A padded hip belt closes in front with a side-release buckle. This part ties the buckle's fixed half to one end of the belt.

- The belt is spacer mesh, 5 mm thick and wider than the buckle. Its last 30 mm are straight; behind that it curves round the hip.
- The buckle's bar is 4 mm wide, and its outer edge lies 13.5 mm beyond the belt's end. The slot behind the bar is 4 mm long and 39 mm wide.
- The pull is up to 150 N along the belt and must reach both faces of the mesh, so that the belt's end does not peel or curl.
- It lies against clothing, gets sweaty and is washed with the belt.
- The buckle stays on for good.

Make 5 a year.

The pull has to enter both faces of a soft mesh, so one strip goes round the buckle's bar and comes back on the other side. I take woven polyester webbing 38 mm wide and 1.2 mm thick: it fills the 39 mm slot with little room to wander, and passes the 4 mm slot easily.

Each leg is 46.7 mm long. Of that, 30 mm lies on the belt's straight end, enough for a box of stitching, and the rest bridges to the bar. The turn has a middle radius of 3.1 mm, so the legs lie exactly 5 mm apart and sit flat on the mesh. Cut flat, the strip is 103 mm long.

At 150 N the two legs carry 150 / (2 × 38 × 1.2) = 1.6 MPa, so the seam, not the webbing, is the weak point. The laser cuts the strip to length and seals its ends against fraying.

The model, in CadQuery:

```python
"""Belt tab. A loop through the buckle, sewn to both faces of the belt.

x = 0 is the sewn end of the legs, 30 mm behind the belt's end; x runs toward the buckle.
"""

import cadquery as cq

BELT_T = 5
TAB_W = 38
TAB_L = 46.7
WEB_T = 1.2

inner_radius = BELT_T / 2
outer_radius = inner_radius + WEB_T

strip = (
    cq.Workplane("XZ")
    .moveTo(0, 0)
    .lineTo(TAB_L, 0)
    .threePointArc((TAB_L + outer_radius, outer_radius), (TAB_L, 2 * outer_radius))
    .lineTo(0, 2 * outer_radius)
    .lineTo(0, WEB_T + BELT_T)
    .lineTo(TAB_L, WEB_T + BELT_T)
    .threePointArc((TAB_L + inner_radius, outer_radius), (TAB_L, WEB_T))
    .lineTo(0, WEB_T)
    .close()
    .extrude(TAB_W / 2, both=True)
)

result = strip
```
